A robot's camera head turns on this floor, which a vertical pan shaft carries with up to 1.6 N m. From the shaft's axis and 15 mm shoulder (x rearward, y right, mm), a 10 mm spigot with flats 8 apart, facing left and right, rises 2.8 and has an M4 thread; two upright arms, 20 wide, bear against faces at y -42.3 and 36.3 by M3 screws at x -10.5 and 0.5, 3 above the shoulder; two posts with M3 threads in their feet stand at (-19, -6.5) and (29, -6.5) and hold a servo whose case begins 6.4 above the shoulder, and its chain wheel, 15.1 in radius with the chain on, turns at x 15, height 16.4, between y -40 and -32. Screw heads pass 1.35 below the shoulder; 220 are needed a year, for outdoor use.

The servo above and the screw heads below leave little height. I use a 6 mm plate with its underside level with the shoulder, so 0.4 mm stays free under the servo. It is milled from 6061 and anodised.

Nothing may stand out beneath. The posts' screws are therefore countersunk from below, and the shaft's M4 screw from above. A slot 3 mm deep in the underside fits the spigot's flats and takes the pan torque, at about 60 MPa on the flats. The screw only clamps.

The arms screw to the plate's edges, with M3 threads 7 mm deep at mid-thickness. That leaves 1.5 mm of metal above and below each thread, which sets the least thickness I would accept.

The chain wheel reaches down to 1.3 mm above the shoulder, lower than the plate's top. The corner behind x 4 and left of y -30 is cut away for it. The strip that remains still seats 19 of the left arm's 20 mm. A square top edge at x 4 would lie 15.14 mm from the wheel's axis, which leaves the chain less than 0.1 mm, and it would rub there. That edge therefore has a 1.5 mm chamfer, carried round the inner corner and out along the edge behind it; the chain clears it by 1.1 mm, and by 0.9 in the inner corner. Between the chamfer and the arm's nearest thread 2 mm of metal remain.

The part in build123d (millimetres):

```python
"""Yoke floor. x and y are from the pan shaft's axis; the shaft's shoulder lies at z 373."""

from math import acos, sin, tan
from build123d import *

MAST_X = 138
PAN_FLATS = 8
SERVO_HOLES = [(x, y) for x in (-14, 34) for y in (-5, 5)]
EAR_Z = (-10.5, -8)
YOKE_Z = 373
YOKE_TOP = 379
YOKE_NEAR = -42.3
YOKE_FAR = 36.3
YOKE_SCREW_X = 5.5
TILT_X = 133
SERVO_BACK = 20
TRUNNION_Y = 34.5
Y = Vector(0, 1, 0)
Z = Vector(0, 0, 1)
THREAD = {2: 0.4, 2.5: 0.45, 3: 0.5, 4: 0.7, 5: 0.8, 6: 1}  # ISO coarse pitches
CLEAR = {2: 2.4, 2.5: 2.9, 3: 3.4, 4: 4.5, 5: 5.5, 6: 6.6}
CUT = Mode.SUBTRACT


def at(x, y, z, way=Z):
    """A place whose z points out of the work, as a screw's does."""
    return Plane((x, y, z), z_dir=way).location


def on(points, z, way=Z):
    return [at(x, y, z, way) for x, y in points]


def rounded(*corners):
    """A face through (x, y) or (x, y, radius) corners."""
    spots, edges, arcs = [Vector(c[0], c[1]) for c in corners], [], []
    for k, corner in enumerate(corners):
        p = spots[k]
        a, b = (spots[k - 1] - p).normalized(), (spots[(k + 1) % len(spots)] - p).normalized()
        half, r = acos(a.dot(b)) / 2, corner[2] if len(corner) > 2 else 0
        arcs.append((p + a * (r / tan(half)), p + (a + b).normalized() * (r / sin(half) - r), p + b * (r / tan(half))) if r else (p, p, p))
    for k, (a, m, b) in enumerate(arcs):
        if (a - arcs[k - 1][2]).length > 1e-6:
            edges.append(Edge.make_line(arcs[k - 1][2], a))
        if (a - b).length > 1e-6:
            edges.append(Edge.make_three_point_arc(a, m, b))
    face = Face(Wire(edges))
    return face if face.normal_at().Z > 0 else -face


def spun(*points):
    """A solid of revolution about z through (diameter, z) points."""
    return Solid.revolve(Face(Wire.make_polygon([(d / 2, 0, z) for d, z in points])), 360, Axis.Z)


def sink(places, *profile):
    with Locations(*places):
        add(spun((0, 0), *profile), mode=CUT)


def tapped(places, d, depth):
    """A blind thread, with the tap drill two pitches deeper."""
    core, end = d - THREAD[d], depth + 2 * THREAD[d]
    sink(places, (d, 0), (d, -depth), (core, -depth), (core, -end), (0, -end - 0.3 * core))


def countersunk(places, d, depth):
    """For ISO 10642 heads."""
    sink(places, (2.24 * d, 0), (CLEAR[d], (CLEAR[d] - 2.24 * d) / 2), (CLEAR[d], -depth), (0, -depth))


def slab(shape, z0, z1, plane=Plane.XY, mode=Mode.ADD):
    """Extrudes a sketch or face between two heights of a plane."""
    extrude(plane.offset(z0) * shape, z1 - z0, dir=plane.z_dir, mode=mode)


def block(x0, x1, y0, y1, z0, z1, r=0, mode=Mode.ADD):
    slab(rounded((x0, y0, r), (x1, y0, r), (x1, y1, r), (x0, y1, r)), z0, z1, mode=mode)


YOKE_MID, ARM_X = (YOKE_Z + YOKE_TOP) / 2, TILT_X - MAST_X
SERVO_X, SERVO_TOP_Y, POST_L = ARM_X + SERVO_BACK, 5 - TRUNNION_Y, 16
POST_Y = SERVO_TOP_Y - EAR_Z[0]
POST_SPOTS = [(SERVO_X - a, POST_Y + POST_L - 3.5) for a, _ in SERVO_HOLES[::2]]
YOKE_SCREWS = [at(ARM_X + x, y, YOKE_MID, Y * s) for y, s in ((YOKE_NEAR, -1), (YOKE_FAR, 1)) for x in (-YOKE_SCREW_X, YOKE_SCREW_X)]

CHAIN_CHAMFER = 1.5  # along the corner that is cut away for the chain wheel


def chain_corner(grow):
    """That corner's outline, grown into the plate."""
    x, y = ARM_X + 9 - grow, grow - 30
    return rounded((x, -50), (40, -50), (40, y), (x, y, 3.2 + grow)).outer_wire()


with BuildPart() as p:
    slab(rounded((-24, YOKE_NEAR, 5), (ARM_X + 9, YOKE_NEAR), (ARM_X + 9, -30, 3.2), (34, -30, 3), (34, YOKE_FAR, 8), (-24, YOKE_FAR, 5)), YOKE_Z, YOKE_TOP)
    # Cut as a loft, since chamfer() would follow the rounded outline on to the arms' seats
    add(Solid.make_loft([Pos(0, 0, YOKE_TOP - CHAIN_CHAMFER + g) * chain_corner(g) for g in (-CHAIN_CHAMFER, CHAIN_CHAMFER)], ruled=True), mode=CUT)
    block(-5, 5, -PAN_FLATS / 2, PAN_FLATS / 2, YOKE_Z, YOKE_Z + 3, 1.9, CUT)
    countersunk([at(0, 0, YOKE_TOP)], 4, 4)
    countersunk(on(POST_SPOTS, YOKE_Z, -Z), 3, YOKE_TOP - YOKE_Z)
    tapped(YOKE_SCREWS, 3, 7)

result = p.part
```
